A round motor driver board sits in the back of a joint actuator and needs a closure that also takes its heat away. The housing's rim is 64 mm outside and 56.5 mm inside. Measured inward from the rim's face, the board's back lies at 0.8 mm and carries a soft thermal pad, 54 mm across and 1 mm thick. Four M2 threads lie on a 47 mm circle at 45° to the board's axes and start 2 mm below the rim; their screws, 8 mm long, also hold the board. The outer face is in view and gets touched, so nothing may stand proud of it. It carries no load beyond the pad's pressure. Six go into each robot, 360 a year, for dry rooms.

Heat has to cross the pad and spread to the housing's rim, which rules out a plastic lid. A flat disc of 6061 does it, cut by laser, countersunk and anodised. It is 64 mm across, flush with the rim, and by lying on the rim it squeezes the 1 mm pad to 0.8 mm, so the contact needs no adjustment.

Thickness follows from the screws. A flush M2 head needs a cone 1.04 mm deep; in 2 mm sheet that leaves 0.96 mm of straight hole under it, whereas 1 mm sheet would be all cone. An 8 mm screw then still has 4 mm in the thread. Four holes of 2.4 mm on the 47 mm circle are the only other features, so laser and countersink finish the piece without turning.

CAD program (CadQuery, mm):

```python
"""Large cap. z = 0 is the actuator's mounting face; the cap lies on the rim's face at z = -35, and its countersunk outer face, at z = -37, looks toward -z."""

import cadquery as cq

CLEAR = {2: 2.4, 2.5: 2.9, 3: 3.4, 4: 4.5, 5: 5.5, 6: 6.6, 8: 9}
SUNK_HEAD = 2.24  # x d, ISO 10642
BOSS = 64
CAP_CIRCLE = 47
BOSS_Z = -35
CAP_Z = -37
CAP_SCREW = 2

cap = cq.Workplane("XY", origin=(0, 0, CAP_Z)).circle(BOSS / 2).extrude(BOSS_Z - CAP_Z)

# Clearance holes for flush ISO 10642 screws
result = (
    cap.faces("<Z")
    .workplane(origin=(0, 0, CAP_Z))
    .polarArray(CAP_CIRCLE / 2, 45, 360, 4)
    .cskHole(CLEAR[CAP_SCREW], SUNK_HEAD * CAP_SCREW, 90)
)
```
